In a robotic mower this part joins a gear motor, a wheel axle and the sealed chassis. Measured outward from the chassis' four screw bosses along the wheel's axis (mm): the bosses stand on a 50 square, with a 46.6 socket bore between them, and the socket's end lies 1.35 behind them and is sealed to the part by a 54 x 47 foam ring, 2 thick; the 42 gearbox comes from inside, its face at 0, with four M3 holes on a 35 circle, whose screws have seal washers; two 8 x 19 x 6 ball bearings sit at 0 to 6 and 8 to 14, the inner one with a 22 x 1.5 flange that the gearbox clamps; a 10 x 16 x 4 lip seal follows outboard; and the axle's collar turns from 20.2 on. The wheel loads the axle with up to 125 N, 42 out, and the motor reacts 4 N m. It is wet outside, and 60,000 are needed a year.

Bearings, seal and gearbox must share one axis, so one part carries them all. PBT with 30 % glass is stiff and takes up little water, which keeps the press fits. It is injection moulded.

With bearing centres 8 mm apart, the outer one sees 125 × 39 / 8 = 610 N. Over 19 × 6 mm that is 5.3 MPa on the seat. The wall round it is about 3 mm, and four ribs run from it towards the screws.

The bearing seat is cored small, opened to 18.5 mm and then bored to 18.94 mm. A moulded bore needs draft, while two bearings in line need a parallel seat with 0.06 mm of press. If the first cut ran on to the web, the step that stops the outer bearing at 14 would be only 0.22 mm wide, less than the 0.3 mm rounding of the bearing's corner, and the ring could be pressed past it, up to 0.5 mm too deep. So both cuts end at 14, with the tool's corner rounded by no more than 0.2 mm, and leave a step 0.97 mm wide round a cored bore of 17 mm, which goes on to the web. A 1 mm web separates them from the seal's seat, and the nose ends at 19.5, clear of the collar.

The plate is 61 mm square and 3.5 mm thick. A 46.2 mm spigot, 3 mm long, centres it in the socket and fits round the gearbox.

The part in build123d (millimetres):

```python
"""Motor flange. Carries gearbox, bearings and seal."""

import math
from build123d import *

DRAFT = 1.5
SLIGHT = 0.6
CLEAR = 4.4
SOCKET_BORE = 46.4
FLANGE_SCREWS = 50
FLANGE_THICK = 3.5
GEAR_D = 42
GEAR_PCD = 35
BEARING_D = 19
BEARING_WIDTH = 6
BEARING_GAP = 2
SEAL_D = 16
SEAL_WIDTH = 4
BEARING_FLANGE, BEARING_SEAT, SEAT_CORE = (22, 1.5), BEARING_D - 0.06, BEARING_D - 2  # the inner bearing is an F698, whose flange the gearbox clamps
UP = Vector(0, 0, 1)
CUT = Mode.SUBTRACT


def corners(size, x=0.0, y=0.0):
    return [(x + i * size[0] / 2, y + j * size[1] / 2) for i in (1, -1) for j in (1, -1)]


def slope(length, angle):
    return abs(length) * math.tan(math.radians(angle))


def outline(points, radius, grow=0.0, z=0.0):
    """A polygon (anticlockwise) with round corners, grown by an offset."""
    p, arcs = [Vector(x, y, z) for x, y in points], []
    for a, b, c in zip(p[-1:] + p, p, p[1:] + p[:1]):
        u, v = (b - a).normalized(), (c - b).normalized()
        m, n, turn = u.cross(UP), v.cross(UP), math.copysign(1, u.cross(v).Z)
        centre, r = b - (m + n) * (turn * radius / (1 + m.dot(n))), turn * radius + grow
        arcs.append([centre + way * r for way in (m, (m + n).normalized(), n)])
    return Face(Wire([e for arc, after in zip(arcs, arcs[1:] + arcs[:1]) for e in (Edge.make_three_point_arc(*arc), Edge.make_line(arc[2], after[0]))]))


def symmetric(half):
    """The whole polygon of a half at +y that is listed toward +x."""
    return [(x, -y) for x, y in half] + half[::-1]


def oblong(size, radius, x=0.0, y=0.0, z=0.0, grow=0.0):
    return outline(symmetric([(-size[0] / 2, size[1] / 2), (size[0] / 2, size[1] / 2)]), radius, grow).translate((x, y, z))


def section(*points):
    """A half section (radius, height) to revolve about z, or a side view (x, z). A third number rounds that corner."""
    face = Face(Wire.make_polygon([(p[0], 0, p[1]) for p in points]))
    for r, z, radius in (p for p in points if len(p) == 3):
        face = face.fillet_2d(radius, face.vertices().sort_by_distance((r, 0, z))[:1])
    return face


def block(face, top, draft=0.0):
    """A level sketch drawn up or down to a height, narrowing by the draft on its way."""
    way = Vector(0, 0, top - face.center().Z)
    face = face if face.normal_at().Z * way.Z > 0 else -face
    return Solid.extrude_taper(face, way, draft) if draft else Solid.extrude(face, way)


def rod(d, start, end, draft=0.0):
    """A round feature along z, d across at its start and narrowing by the draft toward its end."""
    return Solid.revolve(section((0, start), (d / 2, start), (d / 2 - slope(end - start, draft), end), (0, end)), 360, Axis.Z)


def ring(d, bore, start, end, draft=0.0):
    """A boss or sleeve: its outside narrows and its bore widens toward the end, where they measure d and bore."""
    lean = slope(end - start, draft)
    return Solid.revolve(section((bore / 2 - lean, start), (d / 2 + lean, start), (d / 2, end), (bore / 2, end)), 360, Axis.Z)


def rib(a, b, root, tip, thick=1.8):
    """A drafted rib from a to b in plan."""
    a, b = Vector(a), Vector(b)
    side = (b - a).normalized().cross(UP) * (thick / 2)
    return block(Face(Wire.make_polygon([p + UP * root for p in (a - side, a + side, b + side, b - side)])), tip, SLIGHT)


SEAT_DEPTH = 2 * BEARING_WIDTH + BEARING_GAP
SEAT_FLOOR = SEAT_DEPTH + 0.5  # the cored bore goes on behind the step that stops the outer bearing

r, (rim, recess), seal = BEARING_SEAT / 2, BEARING_FLANGE, SEAT_FLOOR + 1
nose = seal + SEAL_WIDTH
with BuildPart() as part:
    extrude(oblong((FLANGE_SCREWS + 11, FLANGE_SCREWS + 11), 5.5), FLANGE_THICK, taper=DRAFT)
    add([rod(BEARING_D + 6, 1, nose, SLIGHT), ring(SOCKET_BORE - 0.2, GEAR_D + 0.3, 1, -3, SLIGHT)])
    with PolarLocations(0, 4, 45):
        add(rib((r + 1, 0), (FLANGE_SCREWS / math.sqrt(2) - 6, 0), 1, nose - 3, 2.2).split(Plane((r + 2, 0, nose - 3), z_dir=(0.55, 0, 1)), Keep.BOTTOM))
    revolve(section((0, 0), (rim / 2 + 0.3, 0), (rim / 2 + 0.2, recess), (r + 0.3, recess), (r, recess + 0.3), (r, SEAT_DEPTH), (SEAT_CORE / 2, SEAT_DEPTH), (SEAT_CORE / 2, SEAT_FLOOR), (7, SEAT_FLOOR),
                    (7, seal), (SEAL_D / 2 - 0.03, seal), (SEAL_D / 2 - 0.005, nose - 0.4), (SEAL_D / 2 + 0.4, nose), (0, nose)), Axis.Z, mode=CUT)
    with Locations(*corners((FLANGE_SCREWS, FLANGE_SCREWS))):
        Hole(CLEAR / 2)
    with PolarLocations(GEAR_PCD / 2, 4):
        Hole(1.7)

result = part.part
```
